- Links two chain drives in series at the hinge between their cases, so that the cases can fold.
- Datum: the second chain's mid-plane. The first chain runs at +118 mm.
- Two equal sprockets, bore 31.8 mm, each with a hub from -9.5 to +25.4 mm about its own chain's plane and a 6.35 mm square key 31.75 mm long.
- Four bearings, bore 31.75 mm, with set screws. Their rings lie at -58.2 to -28.2, +28.2 to +58.2, +59.8 to +89.8 and +146.2 to +176.2 mm.
- It carries 120 Nm from one sprocket to the other at 300 rpm. Each chain pulls with 2.2 kN.
- Nothing else supports it.
- 400 a year, in dusty air.

With a bearing on both sides of each sprocket, nothing overhangs, and the torque between the sprockets is the main load. The 1-1/4 in bores give a 31.71 mm bar. Below a 6.35 mm keyseat a 28.2 mm circle remains, and 120 Nm puts 27 MPa of shear in it.

The material is C45, which also resists the keys' pressure on the sides of their seats. The ends are turned, the keyseats milled, and the shaft ground and zinc plated, so that it slips through four bearings in a row.

It is 238 mm long and ends about 2 mm past the outermost rings. The keyseats are centred on the hubs, at +8 and +126 mm. They are 40 mm long, so that their round ends stay clear of the keys. Both lie on the same side, so one milling set-up cuts them.

The model, in OpenSCAD:

```openscad
// Joint shaft, along z. The datum, the second chain's mid-plane, is at z = 239, and the first chain's at z = 357.

$fn = 96;

SPROCKET_W = 19;
DRIVE_HUB_END = 25.4;
BORE = 31.75;  // 1-1/4 bearing bore
CHAMFER = 2;
SHAFT_D = BORE - 0.04;  // slips into the bearings when plated
DRIVE_KEY = 6.35;
KEYSEAT_L = 40;
DRIVE_KEY_Z = (DRIVE_HUB_END - SPROCKET_W / 2) / 2;
LOWER_CHAIN_Y = 357;
UPPER_CHAIN_Y = 239;
KIT_SHAFT_END = 60;
// each keyseat's middle and width
LOWER_KEYSEAT = [LOWER_CHAIN_Y + DRIVE_KEY_Z, DRIVE_KEY];
UPPER_KEYSEAT = [UPPER_CHAIN_Y + DRIVE_KEY_Z, DRIVE_KEY];

function key_top(key) = sqrt(pow(SHAFT_D, 2) - pow(key, 2)) / 2 + key / 2;

module slot(length, width) {
    hull()
        for (side = [-1, 1])
            translate([0, side * (length - width) / 2])
                circle(d = width);
}

module make_shaft(start, end, keyseats) {
    difference() {
        hull() {
            translate([0, 0, start])
                cylinder(d = SHAFT_D - 2 * CHAMFER, h = end - start);
            translate([0, 0, start + CHAMFER])
                cylinder(d = SHAFT_D, h = end - start - 2 * CHAMFER);
        }
        for (keyseat = keyseats) {
            middle = keyseat[0];
            key = keyseat[1];
            translate([key_top(key) - key, 0, middle])
                rotate([90, 0, 90])
                    linear_extrude(key)
                        slot(KEYSEAT_L, key);
        }
    }
}

make_shaft(UPPER_CHAIN_Y - KIT_SHAFT_END, LOWER_CHAIN_Y + KIT_SHAFT_END, [UPPER_KEYSEAT, LOWER_KEYSEAT]);
```
